We need the hand lever that pulls a server blade into its connectors and pushes it out again. Datum: the pivot axis, x right, y rearwards; z from the blade's underside; mm.

It turns 90° on a 4 mm pin between a plate (top z 1.9) and the floor (z 44). The bay's wall, x 5.5 to 6.5, begins at y -2.5, with slots at y 1.5 to 8, z 1.5 to 5.5 and 38.8 to 42.8. Connectors take 150 N, perhaps all on one slot, over the last 3.5. The hand gives at most 50 N.

Shut, it rests on the bezel at y -7.5 and is held by a catch tooth, x -95.6 to -92.2, rear face y -15.4. Open, it stops on a wall edge at y 4.57, x 3.7 to 4.7, z 5.6 to 38.7. A return spring, 6.2 across, sits round the pin at z 18.6 to 25.6. A separate finger grip goes on the handle's back. Vents start at z 4.35; nothing may pass y -32.5. 20,000 yearly, indoors.

The lever must join a long, low handle to two claws almost 40 mm apart in height. A zinc die casting does this in one piece, with one slide for the hollow of the post, where the spring sits.

The handle is 4.2 mm high and ends at z 4.4, level with the vents' lower edge. Its end is about 95 mm from the pin and a claw's tip 13 mm, so 150 N needs about 21 N there. With 50 N at the end, the handle's 10.9 mm deep section near the post sees 50 x 86 / 82 = 52 MPa.

The post has 0.5° of draft, which leaves the upper claw 4.7 mm deep; it is 2.9 mm thick. All 150 N on its tip gives 150 x 8.4 / 10.7 = 118 MPa, and a 3 mm radius eases the root. The 4.1 mm pivot bore and the grip's two 2 mm bores are drilled afterwards, so that they are straight. A notch at the handle's end takes the catch's tooth. Black paint finishes it.

The part in CadQuery (millimetres):

```python
"""Lever. x runs from the middle of the blade's case and y from its tray's front edge, so the pivot axis stands at PIVOT, not at 0, 0; z runs from the blade's underside."""

import cadquery as cq

HEIGHT = 45
SHEET = 1
FLOOR = HEIGHT - SHEET
FACE = -3
PIVOT = (97.3, 4.5)
PIVOT_D = 4
HUB = 4.6
CLAW_ROOT = 3
HANDLE_Z, HANDLE_T, HANDLE_FRONT, POST_Z, POST_TOP = 0.2, 4.2, -25, 2, 42.3
GRIP_PEGS, GRIP_PEG_D, GRIP_Y, GRIP_Z = (14, 31), 2, -8.5, HANDLE_Z + HANDLE_T / 2
TOOTH_Y = -10.5


def prism(plane, corners, amount):
    return plane.polyline(corners).close().extrude(amount)


def lever_pocket():
    """The hollow of the lever's post, and the room between its claws."""
    x, y = PIVOT
    plan = (
        cq.Sketch()
        .polygon([(85, y), (90.9, y), (91.3, -9), (94.5, -8.8), (98.2, -5.8), (100.4, -0.5), (100.55, y), (114, y), (114, 40), (85, 40), (85, y)])
        .vertices().filter(lambda v: v.Y < -5).fillet(1.5)
        .reset()
    )
    side = cq.Workplane("YZ", origin=(85, 0, 0))
    return (
        cq.Workplane("XY").placeSketch(plan).extrude(HEIGHT)
        .intersect(prism(side, [(-12, 5.5), (40, 4.1), (40, 40.2), (-12, 38.8)], 30))
        .union(prism(cq.Workplane("YZ", origin=(85, 0, 0)), [(-1, 19), (y, 18.5), (y, 26), (-1, 25.5)], 7))
    )


drilled = True

x, y = PIVOT
post = (
    cq.Sketch()
    .polygon([(89, y), (89, -11.2), (95, -10.8), (99.8, -7), (x + HUB, -1), (x + HUB, 7), (106.5, 7.2), (110.3, 4.4), (110.6, 8), (109.2, 10.6), (106, 12.4), (102, 12.4), (93, 8), (89, y)])
    .vertices().filter(lambda v: v.Y > 7.1 and v.X > 100).fillet(3)
    .reset()
    .vertices().filter(lambda v: v.Y < 0 or v.X > 109 and v.Y < 5.5).fillet(0.6)
    .reset()
    .vertices(cq.selectors.NearestToPointSelector((x + HUB, 7, 0))).fillet(CLAW_ROOT)
    .reset()
)
handle = (
    cq.Sketch()
    .polygon([(2.4, HANDLE_FRONT), (30, HANDLE_FRONT), (40, -16), (90.5, -14.5), (100, -7), (101.4, FACE), (89, FACE), (88, FACE - 0.7), (47, FACE - 0.7), (46, FACE), (39, FACE),
              (35, GRIP_Y), (10, GRIP_Y), (7, -4.5), (4, -4.5), (2.2, -6.5), (2.2, TOOTH_Y), (5.7, TOOTH_Y), (2.1, -18), (2.4, HANDLE_FRONT)])
    .vertices().filter(lambda v: v.Y < -12).fillet(0.8)
    .reset()
)

lever = (
    cq.Workplane("XY", origin=(0, 0, POST_Z))
    .placeSketch(post)
    .extrude(POST_TOP - POST_Z, taper=0.5)
    .union(cq.Workplane("XY", origin=(0, 0, HANDLE_Z)).placeSketch(handle).extrude(HANDLE_T, taper=1.5))
    .union(cq.Workplane(obj=cq.Solid.makeCone(3.4, 3.3, FLOOR - POST_TOP - 0.2, pnt=cq.Vector(x, y, POST_TOP))))
    .cut(lever_pocket())
)
if drilled:
    lever = lever.cut(
        cq.Workplane("XY").pushPoints([PIVOT]).circle((PIVOT_D + 0.1) / 2).extrude(HEIGHT)
    ).cut(
        cq.Workplane("XZ", origin=(0, GRIP_Y, 0))
        .pushPoints([(p, GRIP_Z) for p in GRIP_PEGS])
        .circle(GRIP_PEG_D / 2)
        .extrude(5)
    )

result = lever
```
